The body of a serving robot stands on four upright steel tubes, 20 × 20 mm with 3 mm outer corner radii, centred 45 mm to each side and 55 mm ahead of and behind the column's axis. A tie is needed 440 mm above the floor, between the foot at 81 mm and the next tie at 800 mm, to hold the tubes in place and stop them bowing; a 100 N push at the head makes each tube pass up to 9 N m into it. A bundle of nine cables rises on the axis, in a rubber grommet made for a 48 mm hole in 3 mm sheet. Ten robots are built a year.

Halfway up the free length, one flat plate can tie all four tubes and carry the grommet too. I cut it from S235, so that it welds to the tubes like to like.

The grommet's groove asks for 3 mm, so I check whether that is strong enough. A push forward loads the plate through two tubes on each side, 18 N m in all. In line with them, two holes of 20.4 mm leave 85 mm of its 126 mm width. That is 18,000 / (85 × 3² / 6) = 141 MPa, against a yield of 235.

The plate is threaded on to the tubes, so its square holes are 20.4 mm: 0.2 mm on each side lets it slide and still places the tubes for welding. At 126 × 146 mm it leaves about 8 mm of metal outside every hole, enough to weld right round. Laser cutting makes the outline and all five openings in one go, so their positions agree. The outer corners are rounded to 10 mm.

The model, in OpenSCAD:

```openscad
// Batten plate.

$fn = 96;

HARNESS_HOLE = 48;
TUBE = 20;
TUBE_WALL = 1.5;
UPRIGHT_AT = [45, 55];
PLATE_T = 3;
BATTEN = [126, 146];
TUBE_PLAY = 0.4;

function grid(width, depth) =
    [for (i = [1, -1], j = [1, -1]) [i * width / 2, j * depth / 2]];

UPRIGHTS = grid(2 * UPRIGHT_AT[0], 2 * UPRIGHT_AT[1]);

module rounded(size, radius) {
    offset(r = radius)
        square([size[0] - 2 * radius, size[1] - 2 * radius], center = true);
}

linear_extrude(PLATE_T)
    difference() {
        rounded(BATTEN, 10);
        circle(d = HARNESS_HOLE);
        for (p = UPRIGHTS)
            translate(p)
                rounded([TUBE + TUBE_PLAY, TUBE + TUBE_PLAY], 2 * TUBE_WALL);
    }
```
